A cinema camera rides on this platform on top of a drone and is tilted up by hand. Dimensions in mm: x across from the middle, y rearward, depth below the platform's top.
- Camera: 1.2 kg on a 1/4-20 screw from below. It must slide at least 35 fore and aft about y -9.5, with some fixed positions too. In a landing it presses with 47 N.
- Pivot: M3 x 10 screws enter from both sides at y 36, depth 10, through cheeks 5 thick whose inner faces are at x = ±25.
- Two side strips, 6 wide, are fixed underneath along x = ±27 from y -57 to 0. They have M2 threads at y -54 and -37, and carry the platform when it is level.
- The camera's underside is flat, so nothing may stand proud of the top.
- 200 a year.

The top must be flat and the pivot sits 10 mm below it, so plate and pivot lugs are milled as one piece from 7075-T6, underside first.

The plate is 4 mm thick and 115 mm long. In front it is 60 mm wide, to cover the side strips. From y -15 back it narrows to 49.8 mm, so that its two lugs stand between the cheeks with 0.1 mm each side. The lugs are 6 mm thick and tapped M3; a 10 mm screw has 5 mm left for them after the cheek.

A slot of 6.5 x 45 mm gives the camera screw 38.5 mm of travel, and six 6.5 mm holes give fixed places. The strips' M2 screws are countersunk flush.

Level, 47 N between strips 54 mm apart gives 635 N mm. About 38 mm of plate remains beside slot and holes, or 101 mm³, so the stress is only 6 MPa. Two fingers run back to y 56.

The part in FreeCAD (millimetres):

```python
"""Camera platform. Its top is z = 0."""

import FreeCAD as App
import Part
from FreeCAD import Vector

SPACER_L = 3
BATTERY_PAD = (12, 84, 2)
PACK_H, STRAP_T, PACK_CLEAR = 50, 2, 5  # the drone's battery hangs with its straps clear of the ground; every height named _Z is measured from the ground
BATTERY_Z = PACK_CLEAR + STRAP_T + PACK_H + BATTERY_PAD[2]  # underside of the plate that the battery hangs from
PLATE_T = 3
POST_L = 28
LOWER_Z = BATTERY_Z + PLATE_T + SPACER_L  # underside of the drone frame's lower plate
FLOOR_Z = LOWER_Z + PLATE_T
ROOF_Z = FLOOR_Z + POST_L
DECK_Z = ROOF_Z + PLATE_T
M3 = 3
M2_CLEAR = 2.2
M2_SINK = 4.48
MOUNT_HALF = 30
BASE_T = 2.5
DAMPER_H = 3
BASE_Z = DECK_Z + DAMPER_H + BASE_T  # foot of the cheeks that hold the pivot
PIVOT_Y = 36
PIVOT_Z = BASE_Z + 6.5
PLATFORM_Z, PLATFORM_T, PLATFORM_HALF, PLATFORM_FRONT, PLATFORM_REAR, WING_REAR = BASE_Z + 16.5, 4, 24.9, -59, 41, -15
FINGER_IN, FINGER_OUT, FINGER_END, FORK_Y = 6, 17, 56, 37
LUG_T, LUG_FRONT, LUG_Z, PLATFORM_R = 6, 30, BASE_Z + 3, 2.2
STRIP_T = 6
CAMERA_HOLE = 6.5  # for 1/4-20 camera screws
CAMERA_HOLES = [(0, -40), (0, 21), (-15, -9), (15, -9), (-15, 13), (15, 13)]
CAMERA_SLOT, WING_SCREW_YS = (-32, 13), (-54, -37)
SIDES = (-1, 1)


def both(x, y):
    return [(s * x, y) for s in SIDES]


def symmetric(points):
    """A right half and its mirror image, as one outline."""
    return list(points) + [(-x, y) for x, y in reversed(points) if x]


def round_corners(solid, radius):
    """Fillet the upright edges."""
    return solid.makeFillet(radius, [e for e in solid.Edges if e.BoundBox.ZLength > 1])


WING_SCREWS = [p for y in WING_SCREW_YS for p in both(MOUNT_HALF - STRIP_T / 2, y)]


def fingers(shoulder):
    return [(FINGER_OUT, shoulder), (FINGER_OUT, FINGER_END), (FINGER_IN, FINGER_END), (FINGER_IN, FORK_Y)]


outline = symmetric([(MOUNT_HALF, PLATFORM_FRONT), (MOUNT_HALF, WING_REAR), (PLATFORM_HALF, WING_REAR), (PLATFORM_HALF, PLATFORM_REAR), *fingers(PLATFORM_REAR)])
corners = [Vector(x, y, LUG_Z - PLATFORM_Z) for x, y in outline]
platform = Part.Face(Part.makePolygon(corners + corners[:1])).extrude(Vector(0, 0, PLATFORM_Z - LUG_Z))
platform = round_corners(platform, PLATFORM_R)

# two lugs are left for the pivot
below = Part.makeBox(4 * MOUNT_HALF, 4 * FINGER_END, PLATFORM_Z, Vector(-2 * MOUNT_HALF, -2 * FINGER_END, -PLATFORM_T - PLATFORM_Z))
for x, y in both(PLATFORM_HALF, LUG_FRONT):
    lug = Part.makeBox(2 * LUG_T, 2 * (PLATFORM_REAR - LUG_FRONT), PLATFORM_Z, Vector(x - LUG_T, y, -PLATFORM_T - PLATFORM_Z))
    below = below.cut(round_corners(lug, 1))
platform = platform.cut(below)

for x, y in CAMERA_HOLES:
    platform = platform.cut(Part.makeCylinder(CAMERA_HOLE / 2, PLATFORM_T + 2, Vector(x, y, -PLATFORM_T - 1)))

for x, y in WING_SCREWS:
    platform = platform.cut(Part.makeCylinder(M2_CLEAR / 2, PLATFORM_T + 2, Vector(x, y, -PLATFORM_T - 1)))
    platform = platform.cut(Part.makeCone(M2_SINK / 2, M2_CLEAR / 2, (M2_SINK - M2_CLEAR) / 2, Vector(x, y, 0), Vector(0, 0, -1)))

r = CAMERA_HOLE / 2
front, rear = CAMERA_SLOT[0] + r, CAMERA_SLOT[1] - r
z = -PLATFORM_T - 1
slot = Part.Wire([
    Part.LineSegment(Vector(r, front, z), Vector(r, rear, z)).toShape(),
    Part.Arc(Vector(r, rear, z), Vector(0, rear + r, z), Vector(-r, rear, z)).toShape(),
    Part.LineSegment(Vector(-r, rear, z), Vector(-r, front, z)).toShape(),
    Part.Arc(Vector(-r, front, z), Vector(0, front - r, z), Vector(r, front, z)).toShape(),
])
platform = platform.cut(Part.Face(slot).extrude(Vector(0, 0, PLATFORM_T + 2)))

pivot = Part.makeCylinder(M3 / 2, 2 * MOUNT_HALF, Vector(-MOUNT_HALF, PIVOT_Y, PIVOT_Z - PLATFORM_Z), Vector(1, 0, 0))
platform = platform.cut(pivot)

result = platform.removeSplitter()
Part.show(result)
```
